We need the end wall of a rotating mesh cooking drum, 60,000 a year. Take the drum's axis as datum.

- The mesh, 0.4 mm thick, wraps round the wall at an inner radius of 69.2 mm. A U-shaped ring then grips wall and mesh together and needs 3.7 mm of straight, axial metal, pointing out of the drum.
- A drive bracket stands on the outside at the centre. Its foot reaches 10.7 mm from the axis and needs a flat seat. A 6 mm square spit passes through with 0.4 mm play.
- Three strips inside the drum end in flat feet, which touch the wall between radii 61.7 and 68 mm.

It carries 0.5 N m from bracket to mesh and half of 1 kg of food. Hot air at 220 °C must pass, but 4.5 mm pieces of food must not. It is washed by hand.

The wall is wide and lightly loaded, so I use 0.4 mm 304 sheet and get stiffness from its form. It is blanked, drawn to a shallow pan, restruck, trimmed and pierced, then electropolished with the basket.

The flange has an outer radius of 69.2 mm to carry the mesh. Its inside corner radius is 0.8 mm, two thicknesses, which draws without tearing. That leaves 3.7 mm of straight flange for the ring.

A flat band outside radius 60 mm takes the strips' feet. Inside it, a 0.7 mm step and a crown rising to 2 mm stop the thin sheet from popping in and out. The crown ends in a flat of 12 mm radius, enough for the bracket's foot.

The square hole is 6.4 mm with 0.5 mm corners. Air passes through 28 round vents of 4 mm in three rings, 16, 8 and 4. They are pierced after drawing, so they stay round.

The model, in FreeCAD:

```python
"""End plate."""

import math

import FreeCAD as App
import Part
from FreeCAD import Vector

DRUM_R, DRUM_L, RIM_W = 70, 180, 4.5
SKIN = 0.4  # stock of mesh, end plate and U-shaped ring
MESH_R = DRUM_R - 1.5 * SKIN  # middle of the sheet
BODY_MESH_L = DRUM_L - 4 * SKIN
FLANGE_R, CORNER_R = MESH_R - SKIN / 2, 0.8
PLATE_X = DRUM_L / 2 - RIM_W - CORNER_R - SKIN  # inner face
PLATE_H = BODY_MESH_L / 2 - PLATE_X
STEP_R, STEP_W, STEP_H, STEP_BLEND = 60, 1.5, 0.7, 1.5
CROWN_H, CROWN_FLAT_R = 2, 12
VENT_D, VENT_RINGS = 4, [(53, 16, 0), (32, 8, 15), (20, 4, 0)]  # radius, count, first angle
SPIT_HOLE, SPIT_CORNER = 6.4, 0.5  # takes the oven's 6 mm square spit


def arc(center, start, end):
    """The shorter arc about center from start to end."""
    middle = (start - center + end - center).normalize() * (start - center).Length
    return Part.Arc(start, center + middle, end).toShape()


def line(start, end):
    return Part.LineSegment(start, end).toShape()


def plate_form(inset, top):
    """The solid that the end plate's inner face (inset 0) or outer face (inset SKIN) wraps."""
    crown_edge = Vector(CROWN_FLAT_R, 0, CROWN_H + inset)
    step_top = Vector(STEP_R - STEP_W, 0, STEP_H + inset)
    step_foot = Vector(STEP_R, 0, inset)
    down = (step_foot - step_top).normalize()
    normal = Vector(-down.z, 0, down.x)

    # crown arc, level where it leaves the flat
    run, drop = step_top.x - crown_edge.x, crown_edge.z - step_top.z
    crown_r = (run**2 + drop**2) / (2 * drop)
    crown_center = crown_edge - Vector(0, 0, crown_r)

    # blend between crown and step, tangent to both
    offset = step_top - normal * STEP_BLEND - crown_center
    along = offset.dot(down)
    shift = -along - math.sqrt(along**2 - offset.dot(offset) + (crown_r - STEP_BLEND) ** 2)
    top_center = crown_center + offset + down * shift
    top_start = crown_center + (top_center - crown_center).normalize() * crown_r
    top_end = top_center + normal * STEP_BLEND

    # blend between step and flat rim
    setback = STEP_BLEND * math.tan(math.atan2(STEP_H, STEP_W) / 2)
    foot_start = step_foot - down * setback
    foot_end = step_foot + Vector(setback, 0, 0)
    foot_center = foot_end + Vector(0, 0, STEP_BLEND)

    # corner between flat rim and flange
    flange_r = FLANGE_R - inset
    corner_r = CORNER_R + SKIN - inset
    corner_center = Vector(flange_r - corner_r, 0, inset + corner_r)
    corner_start = Vector(flange_r - corner_r, 0, inset)
    corner_end = Vector(flange_r, 0, inset + corner_r)

    axis_top, axis_crown = Vector(0, 0, top), Vector(0, 0, CROWN_H + inset)
    flange_top = Vector(flange_r, 0, top)
    section = Part.Wire(
        [
            line(axis_crown, crown_edge),
            arc(crown_center, crown_edge, top_start),
            arc(top_center, top_start, top_end),
            line(top_end, foot_start),
            arc(foot_center, foot_start, foot_end),
            line(foot_end, corner_start),
            arc(corner_center, corner_start, corner_end),
            line(corner_end, flange_top),
            line(flange_top, axis_top),
            line(axis_top, axis_crown),
        ]
    )
    return Part.Face(section).revolve(Vector(0, 0, 0), Vector(0, 0, 1), 360)


plate = plate_form(0, PLATE_H).cut(plate_form(SKIN, PLATE_H))

spit_hole = Part.makeBox(SPIT_HOLE, SPIT_HOLE, PLATE_H, Vector(-SPIT_HOLE / 2, -SPIT_HOLE / 2, 0))
upright = [e for e in spit_hole.Edges if abs(e.tangentAt(e.FirstParameter).z) > 0.9]
spit_hole = spit_hole.makeFillet(SPIT_CORNER, upright)
plate = plate.cut(spit_hole)

for radius, count, first in VENT_RINGS:
    vents = []
    for i in range(count):
        angle = math.radians(first + i * 360 / count)
        center = Vector(radius * math.cos(angle), radius * math.sin(angle), 0)
        vents.append(Part.makeCylinder(VENT_D / 2, PLATE_H, center))
    plate = plate.cut(vents)

result = plate
Part.show(result)
```
